I need a pair of identical pieces that together give a hand nut something to press on. The nut holds a fuse tube down on its base.

The tube is 26 mm across, with four lengthwise ribs at right angles that reach 15 mm from the axis. Two opposite ribs are 3 mm wide, the other two 3.1 mm. At its foot is a flange 39 mm across, whose top falls 0.2 mm from the tube to its edge, and higher up a guide arm sticks out, so nothing closed can be slid on from either end. The nut is already on the tube when the pieces are fitted.

The nut's rim has a 39.6 mm opening and, under it, a 42.7 mm bore. When tight, the rim's underside is 4 mm above the flange's top, measured at the tube. Bending of the tube can load one side of the rim with 750 N. The nut turns on the pieces as it is tightened, and they must stay on the tube when it is undone.

Outdoor use, 30 years; 40,000 pieces a year.

A closed ring can't reach its place, so this is a ring cut in two. Both halves come from the same mould cavity, and one is simply turned round. I mould them in glass-filled polyester with 1° of draft.

Together they are 42.5 mm across, which fits the nut's bore with 0.1 mm to spare all round. They are 4 mm thick and fill the height between flange and rim at the tube. Towards the flange's edge a gap of up to 0.2 mm opens under them, which the epoxy must fill.

The nut bears just outside the flange, with a lever of about 1 mm if the epoxy reaches the flange's edge. If 750 N falls on a quarter of the circumference, the bending stress is 750 × 1 / 82 mm³ = 9.1 MPa.

Each half has one notch in the middle of its bore and half a notch at each end. The tube's ribs sit in these with 0.1 to 0.5 mm at each side, so the turning nut can't carry the halves round. Epoxy on flange and ribs keeps them, and the nut that hangs on them, on the tube when the joint is open.

The model, in FreeCAD:

```python
"""Retainer. One half of the ring that the collar nut bears on."""

import math

import FreeCAD as App
import Part
from FreeCAD import Vector

MOULD_DRAFT = 1
BODY_D = 26
RIB_R = 15
RIB_T = 3
RETAINER_D = 42.5
RETAINER_T = 4

taper = RETAINER_T * math.tan(math.radians(MOULD_DRAFT))


def drafted_cutter(width, y_min, y_max):
    """A block centred on x = 0 that widens by the draft on every side towards the top."""
    x = width / 2
    # makeWedge tapers along y, so stand it up along z
    wedge = Part.makeWedge(
        -x, 0, -y_max, -y_max - taper, -x - taper,
        x, RETAINER_T, -y_min, -y_min + taper, x + taper,
    )
    return wedge.rotated(Vector(0, 0, 0), Vector(1, 0, 0), 90)


ring = Part.makeCone(RETAINER_D / 2, RETAINER_D / 2 - taper, RETAINER_T)
bore_r = BODY_D / 2 + 0.15
bore = Part.makeCone(bore_r, bore_r + taper, RETAINER_T)

# the body's ribs key it
rib_reach = RIB_R + 0.2
slot_y = drafted_cutter(RIB_T + 0.9, -rib_reach, rib_reach)
slot_x = drafted_cutter(2 * rib_reach, -(RIB_T + 0.2) / 2, (RIB_T + 0.2) / 2)

other_half = drafted_cutter(2 * RETAINER_D, -RETAINER_D, 0.1)

result = ring.cut(bore).cut(slot_y).cut(slot_x).cut(other_half).removeSplitter()
Part.show(result)
```
